Centre housing of a model-aircraft servo. Datum: base centre, x lengthwise, z up, mm.
- Joint faces at z 3.2 and 23.5, sealed by 0.6 cord; the body passes a 41×20.5 opening.
- Four 2 mm screws run through at 34.8×14.8.
- Motor, x 10.05: Ø17×18, front z 19.5, nose Ø4.5×1.2, two M1.6 screws 10 apart in y, Ø3.55 pinion to z 23.3.
- Above it, a fixed Ø1.5 pin from z 26.6, inside a rotating hat, bored Ø7, whose hub starts at z 28.45. The hat carries the second wheel, Ø15.1, z 22.9–24.6.
- Pin bush Ø3×1.5, x 1.05, top z 21.45; its Ø15.6 wheel, z 21.5–22.6, meets the pinion.
- Output bearing, x -10: bore 6, z 24.5–27, 135 N. The Ø17.15 output wheel turns round it, underside z 24.5. Below hangs a potentiometer: Ø4.4 bush to z 22.2, Ø3 shaft through the bearing, screws 13.6 apart, ears' top z 16.
- Board 17 wide, top z 7.2, with a key notch 1.7 wide and 0.8 deep in its +y edge at x -5.5; 6×3 lead exit low at -x.
- Axes true within 0.04; 20,000 yearly.

Every gear axis starts here, so I mould it in PA6-GF30 and then mill the bearing journal, pin sockets and motor pilot, because a mould won't hold 0.04 mm between axes.

A 1.2 mm deck at z 19.9–21.1 divides gears from motor. The bearing stands on a hollow pedestal with a 5.99 mm journal. The wheel's clearance cuts into one side of it. A 6.1 mm round with the potentiometer's 4.5 mm hole gives 135 N × 4.65 mm / 15.7 mm³ = 40 MPa. Three gussets stiffen the other sides.

The upper pin shares the motor's axis, so a 6.4 mm hood spans the pinion and carries the pin in a 4.2 mm neck. Both fit inside the rotating hat. A window in the hood lets the wheel reach the pinion.

The upper rim has a groove 0.8 wide and 0.45 deep, which squeezes the cord by 25%. Lips beside it centre the next case part. Ledges inside locate the board.

CAD program (CadQuery, mm):

```python
"""Middle case."""

import math
import cadquery as cq


class Gear:
    def __init__(self, module, teeth, pressure_angle, shift, tip_d, form_d, backlash):
        self.module, self.teeth, self.pressure_angle, self.shift = module, teeth, pressure_angle, shift
        self.tip_d, self.form_d, self.backlash = tip_d, form_d, backlash


CASE_L = 40
CASE_W = 20
CASE_R = 1.4
Z_COVER, Z_SEAM = 3.2, 23.5  # the two joint lines
DRAFT, DEEP_DRAFT, SHUT_DRAFT, STEEP_DRAFT = 1, 0.5, 3, 5
WALL, FLOOR, INSIDE_R = 1.2, 1.1, 0.4
ROOM_L, ROOM_W = CASE_L - 2 * WALL, CASE_W - 2 * WALL
FIT = 0.05
END_PLAY = 0.05
CLEAR = 0.1
LEAD_IN = 0.3
CHAMFER = 0.15
SCREW_PITCH, POST_R = (34.8, 14.8), 2
SCREW_CLEAR_D = 2.2
LIP_T, LIP_H, LIP_BREAK = 0.95, 0.7, 5
WELL_L, WELL_W = ROOM_L - 2 * (FIT + LIP_T), ROOM_W - 2 * (FIT + LIP_T)
GROOVE_W = 0.8
GROOVE_DEPTH = 0.45
GROOVE_R = 1
MOTOR_PINION = Gear(0.3, 9, 20, 0.5, 3.55, 2.5, 0)
FIRST_WHEEL = Gear(0.3, 51, 20, -0.5, 15.6, 14.6, 0.06)
THIRD_PINION = Gear(0.65, 9, 22.5, 0.2, 7.3, 5.35, 0.03)
OUTPUT_WHEEL = Gear(0.65, 25, 22.5, -0.2, 17.15, 15.2, 0)
TIP_ROOM = 0.2
X_OUTPUT = -10
X_CENTRE = X_OUTPUT + OUTPUT_WHEEL.module * (OUTPUT_WHEEL.teeth + THIRD_PINION.teeth) / 2
X_MOTOR = X_CENTRE + FIRST_WHEEL.module * (FIRST_WHEEL.teeth + MOTOR_PINION.teeth) / 2
Z_FIRST = 21.5
Z_OUTPUT = 24.5
OUTER_PIN_D = 1.5
BUSH_D, BUSH_L, KNURL_PRESS = 3, 1.5, 0.03  # the crests of a knurl stand another 0.1 over
SLIP = 0.01
PIN_PRESS = 0.01
BEARING_BORE = 6
BEARING_W = 2.5
JOURNAL_D = BEARING_BORE - SLIP
SOCKET_BOSS_D = 5
Z_DECK = 21.1
Z_UNDER_DECK = Z_DECK - WALL
Z_LOWER_BUSH = Z_FIRST - END_PLAY - BUSH_L
Z_BUSH_BOSS = Z_LOWER_BUSH + BUSH_L - CLEAR
Z_PEDESTAL = Z_OUTPUT + BEARING_W - CLEAR
PEDESTAL_D, GUSSET_T, GUSSET_REACH, GUSSET_H = 6.7, 1, 8, 3
HOOD_D, Z_HOOD_ROOF, HOOD_ROOF_T, HOOD_NECK_D, Z_HOOD_TOP = 6.4, 25.6, 1, 4.2, 28.4
WINDOW_D, WINDOW_SETBACK, PINION_ROOM_D, PILOT_DEPTH = 7, 0.7, 4.1, 1.4
Z_OUTER_PIN = Z_HOOD_ROOF + HOOD_ROOF_T
POCKET_D, Z_CRADLE, X_CRADLE, CRADLE_T, FLUTE_W = 17.25, 10, 4.2, 1.1, 2.6
Z_MOTOR = 19.5
MOTOR_NOSE_D = 4.5
MOTOR_PCD = 10
MOTOR_SEAT = (14, 7.6)
Z_POT = 15.2
POT_H = 4.5
POT_EAR_T = 0.8
POT_EAR_W = 3.2
POT_SCREW_PITCH = 13.6
POT_BUSH_D = 4.4
POT_BUSH_H = 2.5
POT_SHAFT_D = 3
POT_SHAFT_PLAY = 0.4
SMALL_CLEAR_D, POT_PILOT_D, POT_PILOT_DEPTH = 1.8, 1.35, 4
Z_BOARD = 6.4
BOARD_T = 0.8
LEDGE_XS, LEDGE_T, LEDGE_Y = (-13.2, 2.4), 1.1, 7.7
X_BOARD_KEY, BOARD_KEY_Y, BOARD_KEY_DROP = -5.5, 8, 1
NOTCH_W = 6
NOTCH_H = 3
FLIP = ((0, 0, 0), (1, 0, 0), 180)


def level(z, x=0):
    return cq.Workplane("XY", origin=(x, 0, z))


def lean(height, angle=DRAFT):
    """How far a drafted face moves in over a height."""
    return height * math.tan(math.radians(angle))


def rounded(length, width, r):
    """A rectangle with rounded corners."""
    return cq.Sketch().rect(length, width).vertices().fillet(r).reset()


def socket(diameter, depth):
    """A hole along +z with a lead-in at its mouth."""
    r = diameter / 2
    return (
        cq.Workplane("XZ")
        .polyline([(0, 0), (r + CHAMFER, 0), (r, LEAD_IN), (r, depth), (0, depth)])
        .close()
        .revolve(360, (0, 0, 0), (0, 1, 0))
    )


def drafted(diameter, height, angle=DRAFT):
    """A round boss or core along +z that has this diameter at its foot."""
    return cq.Workplane(obj=cq.Solid.makeCone(diameter / 2, diameter / 2 - lean(height, angle), height))


def flared_block(length, width, height, angle=DEEP_DRAFT):
    """A block along +z that has this size at its foot and widens upwards, with sharp corners."""
    growth = 2 * lean(height, angle)
    return (
        cq.Workplane()
        .rect(length + growth, width + growth)
        .extrude(height, taper=angle)
        .rotate(*FLIP)
        .translate((0, 0, height))
    )


def drafted_slot(length, width, height, angle=DRAFT, rotation=0):
    """A boss or core along +z with round ends that has this size at its foot."""
    return cq.Workplane().slot2D(length, width, rotation).extrude(height, taper=angle)


def between_posts(length, width, height, post_r=POST_R):
    """A room, less the four screw posts in its corners."""
    reach = CASE_W / 2 - SCREW_PITCH[1] / 2
    posts = (
        cq.Workplane()
        .rarray(SCREW_PITCH[0] + 2 * reach, SCREW_PITCH[1] + 2 * reach, 2, 2)
        .rect(2 * (post_r + reach), 2 * (post_r + reach))
        .extrude(height)
        .edges("|Z")
        .fillet(post_r)
    )
    return cq.Workplane().rect(length, width).extrude(height).cut(posts)


def lips():
    """The plan of the four lips that centre one case part in the next."""
    inset = 2 * (POST_R + INSIDE_R)
    x, y = (WELL_L + LIP_T) / 2, (WELL_W + LIP_T) / 2
    return (
        cq.Sketch()
        .push([(0, -y), (0, y)])
        .rect(SCREW_PITCH[0] - inset, LIP_T)
        .reset()
        .push([(-x, 0), (x, 0)])
        .rect(LIP_T, SCREW_PITCH[1] - inset)
        .reset()
        # The lips are broken where the first and second wheels come close.
        .push([(X_CENTRE, 0), (X_MOTOR, 0)])
        .rect(LIP_BREAK, CASE_W, mode="s")
        .reset()
        .push([(CASE_L / 2, 0)])
        .rect(4 * WALL, LIP_BREAK, mode="s")
        .reset()
    )


def ring_groove():
    """A sealing ring's groove, just outside the lips."""
    length, width = ROOM_L - 2 * FIT, ROOM_W - 2 * FIT
    z = Z_SEAM - GROOVE_DEPTH
    outside = (
        level(z)
        .placeSketch(rounded(length + 2 * GROOVE_W, width + 2 * GROOVE_W, GROOVE_R + GROOVE_W))
        .extrude(GROOVE_DEPTH)
    )
    inside = level(z).placeSketch(rounded(length, width, GROOVE_R)).extrude(GROOVE_DEPTH)
    return outside.cut(inside)


def pinion_window():
    """The opening through the deck and into the hood, where the first wheel reaches the pinion."""
    r = WINDOW_D / 2
    half = math.sqrt(r**2 - WINDOW_SETBACK**2)
    return (
        level(Z_MOTOR, X_MOTOR)
        .moveTo(-WINDOW_SETBACK, half)
        .threePointArc((-r, 0), (-WINDOW_SETBACK, -half))
        .close()
        .extrude(Z_HOOD_ROOF - Z_MOTOR, taper=SHUT_DRAFT)
    )


def motor_room():
    """The hollow of the middle case, round its motor cradle, potentiometer bosses and board ledges."""
    height = Z_UNDER_DECK - Z_COVER
    room = (
        level(Z_COVER)
        .placeSketch(rounded(ROOM_L, ROOM_W, (ROOM_W - SCREW_PITCH[1]) / 2))
        .extrude(height, taper=DEEP_DRAFT)
    )
    room = room.cut(flared_block(CASE_L / 2, CASE_W, height).translate((X_CRADLE + CASE_L / 4, 0, Z_CRADLE)))
    room = room.cut(drafted(POCKET_D + 2 * CRADLE_T, height, -DEEP_DRAFT).translate((X_MOTOR, 0, Z_CRADLE)))
    room = room.union(drafted(POCKET_D, height, -DEEP_DRAFT).rotate(*FLIP).translate((X_MOTOR, 0, Z_UNDER_DECK)))
    # Beside the motor the case screws run in open flutes.
    flute = (
        drafted_slot(2 * FLUTE_W, FLUTE_W, height, DEEP_DRAFT)
        .translate((-FLUTE_W / 2, 0, 0))
        .rotate((0, 0, 0), (0, 0, 1), 45)
        .translate((SCREW_PITCH[0] / 2, SCREW_PITCH[1] / 2, Z_COVER))
    )
    room = room.union(flute).union(flute.mirror("XZ"))
    # Seat of the motor, and the boss under the centre pin
    room = room.cut(drafted_slot(*MOTOR_SEAT, WALL, -STEEP_DRAFT, rotation=90).translate((X_MOTOR, 0, Z_MOTOR)))
    room = room.cut(drafted(SOCKET_BOSS_D, WALL, -STEEP_DRAFT).translate((X_CENTRE, 0, Z_MOTOR)))
    pot_boss = drafted_slot(2 * POT_EAR_W, POT_EAR_W, POT_H, -DEEP_DRAFT, rotation=90)
    for side in (-1, 1):
        room = room.cut(
            pot_boss.translate((X_OUTPUT, side * (POT_SCREW_PITCH + POT_EAR_W) / 2, Z_POT + POT_EAR_T))
        )
    # Four ledges for the board, and a longer rib that keys it
    ledge = flared_block(LEDGE_T, CASE_W - 2 * LEDGE_Y, height)
    for x in LEDGE_XS:
        for side in (-1, 1):
            room = room.cut(ledge.translate((x, side * CASE_W / 2, Z_BOARD + BOARD_T)))
    board_key = flared_block(LEDGE_T, CASE_W - 2 * BOARD_KEY_Y, height)
    return room.cut(board_key.translate((X_BOARD_KEY, CASE_W / 2, Z_BOARD - BOARD_KEY_DROP)))


def gusset():
    side_view = (
        cq.Workplane("XZ")
        .polyline([(0, 0), (GUSSET_REACH, 0), (GUSSET_REACH, LIP_H), (PEDESTAL_D / 2, GUSSET_H), (0, GUSSET_H)])
        .close()
        .extrude(GUSSET_T, both=True)
    )
    rib = cq.Workplane().center(GUSSET_REACH / 2, 0).rect(GUSSET_REACH, GUSSET_T).extrude(GUSSET_H, taper=DRAFT)
    return rib.intersect(side_view)


height, journal_r = Z_SEAM - Z_COVER, JOURNAL_D / 2
# It has the body's size at half height, which leaves a wall outside the ring's groove.
case = (
    level(Z_COVER)
    .placeSketch(rounded(CASE_L + lean(height, DEEP_DRAFT), CASE_W + lean(height, DEEP_DRAFT), CASE_R))
    .extrude(height, taper=DEEP_DRAFT)
)
case = case.cut(motor_room())
# Gear deck inside its rim, with the lips and the ring's groove
case = case.cut(
    between_posts(WELL_L, WELL_W, Z_SEAM - Z_DECK, SCREW_CLEAR_D / 2 + FLOOR).translate((0, 0, Z_DECK))
)
case = case.union(level(Z_SEAM).placeSketch(lips()).extrude(LIP_H, taper=STEEP_DRAFT))
case = case.cut(ring_groove())
# Pedestal of the lower bearing, on three gussets
pedestal = (
    cq.Workplane("XZ", origin=(X_OUTPUT, 0, 0))
    .polyline([
        (0, Z_DECK), (PEDESTAL_D / 2, Z_DECK), (PEDESTAL_D / 2 - lean(Z_OUTPUT - Z_DECK, DEEP_DRAFT), Z_OUTPUT),
        (journal_r, Z_OUTPUT), (journal_r, Z_PEDESTAL - LEAD_IN), (journal_r - LEAD_IN, Z_PEDESTAL), (0, Z_PEDESTAL),
    ])
    .close()
    .revolve(360, (0, 0, 0), (0, 1, 0))
)
case = case.union(pedestal)
for angle in (90, 180, 270):
    case = case.union(gusset().rotate((0, 0, 0), (0, 0, 1), angle).translate((X_OUTPUT, 0, Z_DECK)))
# Rim and pedestal are hollowed for the first wheel.
case = case.cut(
    drafted(FIRST_WHEEL.tip_d + 2 * TIP_ROOM, Z_OUTPUT - Z_DECK, -DEEP_DRAFT).translate((X_CENTRE, 0, Z_DECK))
)
# Hood over the pinion, which carries the outer pin
case = case.union(drafted(HOOD_D, Z_OUTER_PIN - Z_DECK, SHUT_DRAFT).translate((X_MOTOR, 0, Z_DECK)))
case = case.union(drafted(HOOD_NECK_D, Z_HOOD_TOP - Z_OUTER_PIN, SHUT_DRAFT).translate((X_MOTOR, 0, Z_OUTER_PIN)))
case = case.cut(pinion_window())
# Motor: pilot for its nose, room for its pinion, holes for its screws
case = case.cut(socket(MOTOR_NOSE_D + SLIP, PILOT_DEPTH).translate((X_MOTOR, 0, Z_MOTOR)))
case = case.cut(drafted(PINION_ROOM_D, Z_HOOD_ROOF - Z_MOTOR, DEEP_DRAFT).translate((X_MOTOR, 0, Z_MOTOR)))
case = case.cut(
    level(Z_MOTOR, X_MOTOR)
    .pushPoints([(0, -MOTOR_PCD / 2), (0, MOTOR_PCD / 2)])
    .circle(SMALL_CLEAR_D / 2)
    .extrude(Z_DECK - Z_MOTOR)
)
# Sockets of the outer pin and of the centre pin's bush
case = case.cut(
    socket(OUTER_PIN_D - PIN_PRESS, Z_HOOD_TOP - Z_OUTER_PIN).rotate(*FLIP).translate((X_MOTOR, 0, Z_HOOD_TOP))
)
case = case.union(drafted(HOOD_NECK_D, WALL, -STEEP_DRAFT).rotate(*FLIP).translate((X_CENTRE, 0, Z_BUSH_BOSS)))
case = case.cut(
    socket(BUSH_D - KNURL_PRESS, Z_BUSH_BOSS - Z_LOWER_BUSH).rotate(*FLIP).translate((X_CENTRE, 0, Z_BUSH_BOSS))
)
# Potentiometer: pilot for its bush, way for its shaft, holes for its screws
case = case.cut(socket(POT_BUSH_D + CLEAR, POT_BUSH_H).translate((X_OUTPUT, 0, Z_UNDER_DECK)))
case = case.cut(
    drafted(POT_SHAFT_D + POT_SHAFT_PLAY, Z_PEDESTAL - Z_UNDER_DECK, -DRAFT)
    .rotate(*FLIP)
    .translate((X_OUTPUT, 0, Z_PEDESTAL))
)
for side in (-1, 1):
    case = case.cut(
        socket(POT_PILOT_D, POT_PILOT_DEPTH).translate((X_OUTPUT, side * POT_SCREW_PITCH / 2, Z_POT + POT_EAR_T))
    )
case = case.cut(
    level(Z_UNDER_DECK).rarray(*SCREW_PITCH, 2, 2).circle(SCREW_CLEAR_D / 2).extrude(Z_SEAM - Z_UNDER_DECK)
)
# Notch for the lead's grommet
notch_foot = NOTCH_W / 2 + lean(NOTCH_H)
case = case.cut(
    cq.Workplane("YZ", origin=(-CASE_L / 2, 0, Z_COVER))
    .polyline([(-notch_foot, 0), (notch_foot, 0), (NOTCH_W / 2, NOTCH_H), (-NOTCH_W / 2, NOTCH_H)])
    .close()
    .extrude(2 * WALL, both=True)
)

result = case
```
